Base plate of a 120 kg hospital spraying robot, used on wet floors; 20 a year. Datum: plate centre, x right, y forward; underside 131.75 mm above the floor.

- Castors at (±238, ±252): M6 on 51.5 × 61.5.
- Wheels Ø150 × 40 at (±250, 0), axles 75 high, travel ±20.
- Guide bushes Ø28 at (±202, ±56), four M4 on Ø38 at 45°. They must settle sideways before tightening. Springs push up 169 N at each.
- M8 standoffs at (±219.1, ±120) and (±185, ±244.1).
- Battery tray, 288 wide, enters from the front to y = 65. At x = ±160: M4 threads at y = 79, 103, 213; M4 passes at 271, 283.
- M4 threads for the charging carrier (±88, −322.4) and hub (±73, −278).
- Leads rise at (±62, 0), and within x = ±71 at y = −322 and at y = −195 to −170.
- Room: 637.4 × 687.4, corners R58.
- Hands reach its edges.

Many small threads and large openings in one flat part suit laser-cut S235, tapped and painted. At 4.76 mm an M4 thread has 4.76/0.7 = 6.8 pitches, so the M4 screws need no nuts.

The outline is 636 × 676 with R53 corners. Each wheel slot is 52 × 146: 6 mm free beside the tyre. At full upward travel the tyre is 131 mm long at the plate, which leaves 7.6 mm at each end.

The battery bay is 296 wide and open at the front, giving the tray 4 mm each side. Bush holes are 28.4 mm, so a bush can shift 0.2 mm to suit its shaft.

Two 50 × 36 windows pass the motor leads, and a 154 × 26 notch at the rear passes the top charging contact's lead. The other charging leads rise through a 270 × 150 window behind the middle. Cut edges get a 0.3 mm chamfer for hands; round holes stay square under screw heads. The chamfer leaves out upright edges, so by itself it would leave four square corners sharp: two at the bay's mouth, (±148, 338), where hands change the battery, and two at the notch's, (±77, −338). All four are therefore rounded to R3, and the chamfer runs on round them.

CAD program (build123d, mm):

```python
"""Chassis plate, drawn at its height: z = 0 is the floor, under the plate's centre."""

import math
from build123d import *

PLATE_T = 4.76
CHEEK_T = 7.94
CLEAR = {3: 3.4, 4: 4.5, 5: 5.5, 6: 6.6, 8: 9}  # clearance holes, ISO 273
EDGE_BREAK = 0.3  # on the cut edges of large sheets that a hand meets
LENGTH = 700
HALF_Y = LENGTH / 2
CARRIER = (200, 6, 92)
CARRIER_FOOT = (24, 34, 6)
CONTACT_PROUD = 4.3
CASTOR_H = 100
CASTOR_T = 2.5
CASTOR_HOLES = (51.5, 61.5)
CASTOR_AT = (238, 252)
RISER_T = 31.75
CHASSIS, CHASSIS_R = (636, 676), 53
CHASSIS_Z = CASTOR_H + RISER_T
CHASSIS_TOP = CHASSIS_Z + PLATE_T
WHEEL_SLOT = (52, 146)
CHASSIS_WINDOW = (270, 150)
WINDOW_Y = -180
TERMINAL_NOTCH = (154, 26)
MOUTH_R = 3  # on the corners where the battery bay and the notch run out through the outline
RAIL = 31.75
CORE = (470, 520)
RAIL_X, RAIL_Y = (CORE[0] - RAIL) / 2, (CORE[1] - RAIL) / 2
SIDE_STACK_Y = 120
END_STACK_X = 185
BATTERY_Y = 175
BAY_W = 296
TRAY_L = 220
SLIDE_L = 186
SLIDE_X = 160
TRAY_REAR, TRAY_FRONT = BATTERY_Y - TRAY_L / 2, BATTERY_Y + TRAY_L / 2
BAY_Y, SLIDE_Y = TRAY_REAR - 5, TRAY_REAR + SLIDE_L / 2
LIP_Y = TRAY_FRONT + 22
STOP_HOLES = (24, 36)
STUD_IN = 14
SLIDE_SCREW_PITCH = 110
TRACK = 500
GUIDE_AT = (202, 56)
BUSH_D = 28
BUSH_PCD = 38
HUB_AT, HUB = (0, -278), (130, 36, 22, 1)
EAR = 8
UP = (0, 0, 1)
DOWN = (0, 0, -1)
UNDER = (Align.CENTER, Align.CENTER, Align.MAX)


def spots(way, points):
    """Places whose z axis points along way: where a screw's head bears."""
    return [Location(Plane(p, x_dir=(0, 1, 0) if abs(way[0]) == 1 else (1, 0, 0), z_dir=way)) for p in points]


def among(places, inner):
    return [a * b for a in places for b in inner]


def grid(dx, dy, z=0, at=(0, 0)):
    return [(at[0] + i * dx / 2, at[1] + j * dy / 2, z) for i in (-1, 1) for j in (-1, 1)]


def polar(radius, angle):
    return radius * math.cos(math.radians(angle)), radius * math.sin(math.radians(angle))


def ring(pcd, z=0):
    return [(*polar(pcd / 2, 45 + 90 * k), z) for k in range(4)]


def drill(places, d, depth):
    with Locations(*places):
        Cylinder(d / 2, depth, align=UNDER, mode=Mode.SUBTRACT)


def level(z):
    return Plane.XY.offset(z)


def rounded(plane, size, r, places=((0, 0),)):
    with BuildSketch(plane) as sketch:
        with Locations(*places):
            if 2 * r >= min(size):
                SlotOverall(max(size), min(size), rotation=90 * (size[1] > size[0]))
            else:
                RectangleRounded(*size[:2], r)
    return sketch.sketch


def break_edges(sheet, t, edge):
    """Chamfers a sheet's outline and openings on both faces. Round holes stay square, for screw heads."""
    through = lambda e: math.isclose(e.length, t, abs_tol=0.001)
    if edge:
        cuts = sheet.faces().filter_by(lambda f: any(through(e) for e in f.edges()))
        chamfer([e for e in cuts.edges() if not e.is_closed and not through(e)], edge)


ENDS = [Rot(0, 0, 0), Rot(0, 0, 180)]  # rear and front, or right and left
CASTORS = [Pos(p) for p in grid(2 * CASTOR_AT[0], 2 * CASTOR_AT[1], CASTOR_H)]
CASTOR_SCREWS = spots(DOWN, grid(*CASTOR_HOLES, -CASTOR_T))
GUIDES = among(ENDS, [Pos(GUIDE_AT[0], s * GUIDE_AT[1]) for s in (-1, 1)])
BUSH_SCREWS = among(GUIDES, spots(UP, ring(BUSH_PCD, CHASSIS_TOP + 2)))
STACKS = [Pos(p) for p in grid(2 * RAIL_X, 2 * SIDE_STACK_Y) + grid(2 * END_STACK_X, 2 * RAIL_Y)]
TRAY_STOPS = [Pos(s * SLIDE_X, LIP_Y) for s in (-1, 1)]
STOP_SCREWS = spots(UP, [(0, -y, CHASSIS_TOP) for y in STOP_HOLES])
TRAY_STUDS = [Pos(s * SLIDE_X, TRAY_REAR + STUD_IN, CHASSIS_TOP) for s in (-1, 1)]
SLIDE_SCREWS = spots(UP, grid(2 * SLIDE_X, SLIDE_SCREW_PITCH, CHASSIS_TOP + CHEEK_T, (0, SLIDE_Y)))
CONTACT_Y = CHEEK_T - CONTACT_PROUD - HALF_Y
CARRIER_SCREWS = spots(UP, [(s * (CARRIER[0] - CARRIER_FOOT[0]) / 2, CONTACT_Y + CARRIER_FOOT[1] - 10, CHASSIS_TOP + CARRIER_FOOT[2]) for s in (-1, 1)])


def ear_screws(size):
    """Two screws for a small case, four for a large one."""
    rows = (-1, 1) if size[1] > 80 else (0,)
    return spots(UP, [(s * (size[0] / 2 + EAR), k * (size[1] / 2 - 15), 2) for s in (-1, 1) for k in rows])


HUB_SCREWS = among([Pos(*HUB_AT, CHASSIS_TOP)], ear_screws(HUB))
edge = EDGE_BREAK

with BuildPart() as plate:
    extrude(rounded(level(CHASSIS_Z), CHASSIS, CHASSIS_R), amount=PLATE_T)
    for size, places in ((WHEEL_SLOT, [(s * TRACK / 2, 0) for s in (-1, 1)]), ((BAY_W, LENGTH), [(0, BAY_Y + HALF_Y)]), (CHASSIS_WINDOW, [(0, WINDOW_Y)]),
                         ((TERMINAL_NOTCH[0], 2 * TERMINAL_NOTCH[1]), [(0, -CHASSIS[1] / 2)]), ((50, 36), [(s * 62, 0) for s in (-1, 1)])):
        extrude(rounded(level(CHASSIS_Z), size, 10, places), amount=PLATE_T, mode=Mode.SUBTRACT)
    mouths = plate.edges().filter_by(Axis.Z).filter_by(lambda e: abs(e.center().X) < BAY_W / 2 + 1 and abs(e.center().Y) > CHASSIS[1] / 2 - 1)
    fillet(mouths, MOUTH_R)  # hands reach them, and the chamfer leaves out upright edges
    top = [Pos(0, 0, CHASSIS_TOP)]
    drill(among(GUIDES, top), BUSH_D + 0.4, PLATE_T)
    drill(among(STACKS, top), CLEAR[8], PLATE_T)
    for screws, d in ((among(CASTORS, CASTOR_SCREWS), CLEAR[6]), (among(TRAY_STOPS, STOP_SCREWS), CLEAR[4]), (BUSH_SCREWS + SLIDE_SCREWS + TRAY_STUDS + CARRIER_SCREWS + HUB_SCREWS, 4)):
        drill(screws, d, 2 * RISER_T)
    break_edges(plate, PLATE_T, edge)

result = plate.part
```
